The rear half of a toy robot's touch sensor holds a small switch board and stands on the robot's frame. Datum: plunger axis at x = y = 0, y up, seam at z = 0, this half toward −z.

The frame's top lies at y = −15, with 7.8 mm holes at x = ±10, z = −9, which narrow to 6.7 mm at y = −18.8. The frame is ABS. The board is 23 mm square and 1.6 thick. Its back lies at z = −9.6, and it has 2.2 mm holes at (8.5, 8.5) and (−8.5, −8.5). The switch sits at its centre and may be pushed with 9 N. Round it stands the plunger's spring, 11.6 mm across, which presses the board rearward with about 0.8 N at rest. A 3.4 mm lead leaves rearward at (7.5, −7.5); inside, a grip ring on it, 5.4 mm in diameter and 1.5 long, must take any pull. The lead's two cores are soldered to the board's back, 1 mm to either side of the lead's axis.

The front half is 29.8 mm square with 1.5 mm walls and a step, 0.8 wide and 0.6 deep, along its inner edge. On the step's floor runs a ridge, 0.4 wide and 0.3 high, that melts in an ultrasonic weld. The two are closed for good. 20,000 a year.

To weld to the front half this piece should be the same plastic, so I use polycarbonate for both. It is a cup 29.8 mm square and 14 mm deep with 1.5 mm walls, and a 0.6 mm lip on the seam that enters the front's step.

Three posts rise 2.9 mm from the floor to carry the board. Two have pins, nominally 0.06 mm tight in the board's holes, which place it without screws. A moulding tolerance of 0.1 mm can use up that grip, so it is the spring that keeps the board down, with 0.8 N against a weight of 0.02 N. The third stands in the middle, right behind the switch, so a 9 N push goes straight into the floor and does not bend the board.

A round well surrounds the lead's exit. The grip ring lies in it and bears on the floor around a 3.6 mm hole, so a tug never reaches the solder joints.

Two hollow pegs underneath plug into the frame. A 9 N push, 15 mm above them, bends each with 68 N mm, under 2 MPa. A side core forms them; all else draws along the axis.

The model, in CadQuery:

```python
"""Sensor back."""

import math
import cadquery as cq

PITCH = 10
HALF = PITCH / 2
DRAFT = 0.6
HOLE_D, LEAD_IN = 7.8, 0.3
GRIP_L = 2.8  # the part of a seat or peg that has no draft
GRIP = 0.06
PEG_D, PEG_L, PEG_BORE = HOLE_D + GRIP, 3.7, 5.4
RIB_CRUSH, RIB_R = 0.2, 0.6  # crush ribs on the pegs: tight by twice the moulding tolerance
LIP_H = 0.6
LIP_PLAY = 0.1
LEAD_HOLE = 3.6
LEAD_STOP_D = 5.4
BOARD_T = 1.6
SENSOR_W = 29.8
SENSOR_BACK = 14
SENSOR_WALL = 1.5
SENSOR_R = (4, 1.5)
SENSOR_GROOVE_W, SENSOR_GROOVE_DEEP = 3, 0.4
SENSOR_BOARD_Z = -9.6
SENSOR_PINS = [(8.5, 8.5), (-8.5, -8.5)]
SENSOR_PIN_D = 2.2
SENSOR_LEAD_AT = (7.5, -7.5)
SENSOR_PEG_Z = -9


def turned(profile):
    """A solid of revolution about z, from (radius, z) corners."""
    return cq.Workplane("XZ").polyline(profile).close().revolve(360, (0, 0), (0, 1))


def crush_ribs(low, high):
    """Four ribs along a peg, whose crests give way in the seat."""
    return (
        cq.Workplane("XY", origin=(0, 0, low))
        .polarArray((HOLE_D + RIB_CRUSH) / 2 - RIB_R, 45, 360, 4)
        .circle(RIB_R)
        .extrude(high - low)
    )


def kit_peg(root=0.4, ribbed=True):
    """A hollow peg, rising from a grid plane at z = 0. One that goes into polycarbonate has no ribs, which would craze the seat."""
    peg = turned([
        (0, -root),
        (PEG_D / 2, -root),
        (PEG_D / 2, GRIP_L),
        (PEG_D / 2 - LEAD_IN, PEG_L),
        (PEG_BORE / 2 + 0.05, PEG_L),
        (PEG_BORE / 2, 0),
        (0, 0),
    ])
    if ribbed:
        peg = peg.union(crush_ribs(-root, GRIP_L - 0.1))
    return peg


def round_room(room, out):
    """The plan of a room, so far out into its wall."""
    length, width, corner = room
    return cq.Sketch().rect(length + 2 * out, width + 2 * out).vertices().fillet(corner + out)


def weld_lip(room, wall):
    """The inner half of a wall, standing on the seam at z = 0."""
    outer = cq.Workplane("XY").placeSketch(round_room(room, (wall - LIP_PLAY) / 2)).extrude(LIP_H)
    inner = cq.Workplane("XY").placeSketch(round_room(room, 0)).extrude(LIP_H)
    return outer.cut(inner)


SENSOR_ROOM = (SENSOR_W - 2 * SENSOR_WALL, SENSOR_W - 2 * SENSOR_WALL, SENSOR_R[0] - SENSOR_WALL)

floor = SENSOR_WALL - SENSOR_BACK

# the block, narrowing downwards
back = (
    cq.Workplane("YX")
    .placeSketch(round_room((SENSOR_W, SENSOR_W, SENSOR_R[1]), 0))
    .extrude(SENSOR_BACK, taper=DRAFT)
)

# grooves in two sides, widest at the bottom
spread = 2 * SENSOR_BACK * math.tan(math.radians(DRAFT))
grooves = (
    cq.Workplane("XY", origin=(0, 0, -SENSOR_BACK))
    .rarray(SENSOR_W, 1, 2, 1)
    .rect(2 * SENSOR_GROOVE_DEEP + spread, SENSOR_GROOVE_W + spread)
    .extrude(SENSOR_BACK, taper=DRAFT)
)
back = back.cut(grooves)

peg = kit_peg(1.2).rotate((0, 0, 0), (1, 0, 0), 90)
for x in (-PITCH, PITCH):
    back = back.union(peg.translate((x, -3 * HALF, SENSOR_PEG_Z)))

room = cq.Workplane("YX").placeSketch(round_room(SENSOR_ROOM, 0)).extrude(-floor, taper=DRAFT)
back = back.cut(room).union(weld_lip(SENSOR_ROOM, SENSOR_WALL))

# posts and pins for the board
post_h = SENSOR_BOARD_Z - floor
posts = (
    cq.Workplane("XY", origin=(0, 0, floor))
    .pushPoints(SENSOR_PINS + [(0, 0)])
    .circle(2)
    .extrude(post_h, taper=DRAFT)
)
pins = (
    cq.Workplane("XY", origin=(0, 0, SENSOR_BOARD_Z))
    .pushPoints(SENSOR_PINS)
    .circle((SENSOR_PIN_D + GRIP) / 2)
    .extrude(BOARD_T + 0.8)
)

# a well for the lead's stop
lean = post_h * math.tan(math.radians(DRAFT))
well = turned([
    (LEAD_STOP_D / 2 + 0.1, 0),
    (LEAD_STOP_D / 2 + 1.3, 0),
    (LEAD_STOP_D / 2 + 1.3 - lean, post_h),
    (LEAD_STOP_D / 2 + 0.1 + lean, post_h),
]).translate((*SENSOR_LEAD_AT, floor))
back = back.union(posts).union(well).union(pins)

lead_hole = (
    cq.Workplane("XY", origin=(*SENSOR_LEAD_AT, floor))
    .circle(LEAD_HOLE / 2)
    .extrude(2 * SENSOR_WALL, both=True)
)

result = back.cut(lead_hole)
```
